Mount the gearmotor that switches an autosampler's injection valve, together with the two switches that report its end positions. Seen from the front, with the motor's axis as datum, x right and z up:

- The motor stands behind and points forward. Its flange has a 25 mm pilot, 2 mm high, and four M4 threads, 8 mm deep, at 16 mm above, below, left and right.
- A cast body in front offers three flat pads with M3 threads at (−30, −7), (30, −7) and (30, 17).
- The switches sit on the front face; each has two 2.3 mm holes for M2 screws, 9.5 mm apart, centred at (±15, 11.5).
- The chassis floor is 23 mm below the axis.

The motor weighs 0.6 kg. At its peak the crank is pushed sideways with 177 N, 25.5 mm ahead of the flange. Dry; 2,000 a year.

Motor, pads and switches all meet in parallel planes, so a flat plate does everything and needs no bends. I cut it by laser from 3 mm stainless sheet, which needs no plating, and then drill and tap.

The thickness follows from the threads. M2 gets seven turns for the switches, and an M4 × 10 screw with lock washer still enters the gearbox by 6 mm of the 8 available.

The crank's push tilts the motor with 177 × 25.5 mm = 4.5 N m. Spread over gearbox screws 32 mm apart, that is about 140 N on a screw, easy for M4.

A 25.3 mm hole takes the gearbox's pilot with 0.3 mm of play. The four drilled 4.2 mm holes leave only 0.2 mm on their M4 screws, so it is they that centre the motor. Three 3.4 mm holes meet the pads. The lower edge dips between them to 21.5 mm below the axis: it keeps 3.4 mm of metal under the lowest motor screw and stays 1.5 mm above the floor. One upper corner is cut away, where nothing is fastened.

CAD program (build123d, mm):

```python
"""Valve plate, drawn where it stands in the autosampler: the motor's axis is at x = 44, z = 31, y points to the rear, and the front face lies at y = -87."""

import math
from functools import cache
from build123d import *

def polar(r, angle, centre=(0, 0)):
    return centre[0] + r * math.cos(math.radians(angle)), centre[1] + r * math.sin(math.radians(angle))


PAD_Y = -87
VALVE = (44, 53)
CRANK_DROP = 22
CRANK = (VALVE[0], VALVE[1] - CRANK_DROP)
VALVE_PLATE_SCREWS = [(14, 24), (74, 24), (74, 48)]
GEARBOX_PILOT = 25
GEARBOX_SCREW_R = 16
SWITCHES = [(VALVE[0] + s * 15, 42.5) for s in (-1, 1)]
SWITCH_SCREWS = [(x + k * 4.75, z) for x, z in SWITCHES for k in (-1, 1)]
WAYS = {s + a: Vector(*(float(s + "1") * (a == b) for b in "XYZ")) for s in "+-" for a in "XYZ"}
INCH_10_32 = 4.83
CONES = {"cone": 90, "seal": 60, "taper": 40}  # included angles in degrees
SLOPES = {kind: 1 / math.tan(math.radians(angle / 2)) for kind, angle in CONES.items()}
PITCH = {2: 0.4, 3: 0.5, 4: 0.7, INCH_10_32: 0.794, 6: 1, 8: 1}
DRILL_POINT, LEAD_IN = 140, 0.3


def point(axis, level, u, v):
    return {"X": (level, u, v), "Y": (u, level, v), "Z": (u, v, level)}[axis]


def corners(outline):
    """Each corner with its radius, the directions in and out, and the angle that it turns to the left."""
    spots = [Vector(*c[:2]) for c in outline]
    for k, c in enumerate(outline):
        a, b = (spots[k] - spots[k - 1]).normalized(), (spots[(k + 1) % len(spots)] - spots[k]).normalized()
        yield spots[k], c[2] if len(c) > 2 else 0, a, b, math.atan2(a.cross(b).Z, a.dot(b))


def inset(outline, by):
    """The outline moved inward."""
    hand, moved = math.copysign(1, sum(c[4] for c in corners(outline))), []
    for p, r, a, b, turn in corners(outline):
        q = p + Vector(-a.Y - b.Y, a.X + b.X) * (hand * by / (1 + a.dot(b)))
        moved.append((q.X, q.Y, r and max(r - by * math.copysign(1, turn * hand), 0.2)))
    return moved


def face(axis, level, outline):
    at, runs = lambda p: point(axis, level, p.X, p.Y), []
    for p, r, a, b, turn in corners(outline):
        reach = r * math.tan(abs(turn) / 2)
        runs.append((p - a * reach, p + (b - a).normalized() * r * (1 / math.cos(turn / 2) - 1) if r else None, p + b * reach))
    edges = []
    for (start, middle, end), (onward, _, _) in zip(runs, runs[1:] + runs[:1]):
        if middle is not None:
            edges.append(Edge.make_three_point_arc(at(start), at(middle), at(end)))
        if (onward - end).length > 1e-6:
            edges.append(Edge.make_line(at(end), at(onward)))
    return Face(Wire(edges))


def pad(axis, start, end, *outlines, draft=0, mode=Mode.ADD):
    """Outlines extruded along an axis. Their sizes hold at start; draft narrows them toward end."""
    lean = abs(end - start) * math.tan(math.radians(draft))
    if draft:
        add([Solid.make_loft([face(axis, start, o).outer_wire(), face(axis, end, inset(o, lean)).outer_wire()], ruled=True) for o in outlines], mode=mode)
    else:
        extrude([face(axis, start, o) for o in outlines], amount=end - start, dir=WAYS["+" + axis], mode=mode)


def frustum(at, way, d0, d1, length):
    place = Plane(at, z_dir=way)
    return Solid.make_cylinder(d0 / 2, length, place) if d0 == d1 else Solid.make_cone(d0 / 2, d1 / 2, length, place)


def boss(axis, start, end, d, *spots, draft=0, mode=Mode.ADD):
    """Round bosses along an axis, d across at start."""
    way, length = WAYS["+-"[end < start] + axis], abs(end - start)
    add([frustum(point(axis, start, *s), way, d, d - 2 * length * math.tan(math.radians(draft)), length) for s in spots or [(0, 0)]], mode=mode)


def bore(axis, start, end, d, *spots, draft=0):
    boss(axis, start, end, d, *spots, draft=draft, mode=Mode.SUBTRACT)


def holes(kind, d, axis, start, end, *spots, through=False, cored=False):
    """Rows of a hole table. kind: drill, tap, ream, seat (bored, flat floor), sink (flat floor), or one of the cones."""
    return [dict(kind=kind, d=d, way="+-"[end < start] + axis, at=point(axis, start, *s), depth=abs(end - start), through=through, cored=cored) for s in spots or [(0, 0)]]


def pilot(h):
    """Diameter and full depth of the drill that goes ahead of a tap or a reamer."""
    if h["kind"] == "tap":
        return round((h["d"] - PITCH[h["d"]]) * 20) / 20, h["depth"] + 2 * PITCH[h["d"]]
    return (h["d"] - 0.2, h["depth"] + 0.6) if h["kind"] == "ream" else (h["d"], h["depth"])


def machined(table):
    """Cuts the holes of a table."""
    tools = []
    for h in table:
        at, way, d, kind = Vector(h["at"]), WAYS[h["way"]], h["d"], h["kind"]
        profile = [(d / 2 + LEAD_IN, 0), (d / 2, LEAD_IN)] if kind in ("ream", "seat") else [(d / 2, 0)]
        profile += [(d / 2 - h["depth"] / SLOPES.get(kind, math.inf), h["depth"])]
        core, deep = pilot(h)
        if kind in ("drill", "tap", "ream") and not h["through"]:
            profile += [(core / 2, h["depth"]), (core / 2, deep)] * (kind != "drill") + [(0, deep + core / 2 / math.tan(math.radians(DRILL_POINT / 2)))]
        else:
            profile += [(0, h["depth"])]
        tools.append(Solid.revolve(face("Y", 0, [(0, 0)] + profile), 360, Axis.Z).moved(Plane(at, z_dir=way).location))
    add(tools, mode=Mode.SUBTRACT)


VALVE_MOTOR_Y = PAD_Y + 3
GEARBOX_SCREWS = [polar(GEARBOX_SCREW_R, a) for a in range(0, 360, 90)]
VALVE_MOTOR_SCREWS = [(CRANK[0] + x, CRANK[1] + z) for x, z in GEARBOX_SCREWS]
VALVE_PLATE_HOLES = holes("drill", 4.2, "Y", PAD_Y, VALVE_MOTOR_Y, *VALVE_MOTOR_SCREWS, through=True) + holes("tap", 2, "Y", PAD_Y, VALVE_MOTOR_Y, *SWITCH_SCREWS, through=True)


@cache
def valve_plate_blank():
    with BuildPart() as plate:
        pad("Y", PAD_Y, VALVE_MOTOR_Y, [(8, 17, 3), (20, 17, 2), (20, 9.5, 2), (68, 9.5, 2), (68, 17, 2), (80, 17, 3), (80, 54, 3), (18, 54, 3), (8, 30, 3)])
        bore("Y", PAD_Y, VALVE_MOTOR_Y, GEARBOX_PILOT + 0.3, CRANK)
        bore("Y", PAD_Y, VALVE_MOTOR_Y, 3.4, *VALVE_PLATE_SCREWS)
    return plate.part


with BuildPart() as plate:
    add(valve_plate_blank())
    machined(VALVE_PLATE_HOLES)

result = plate.part
```
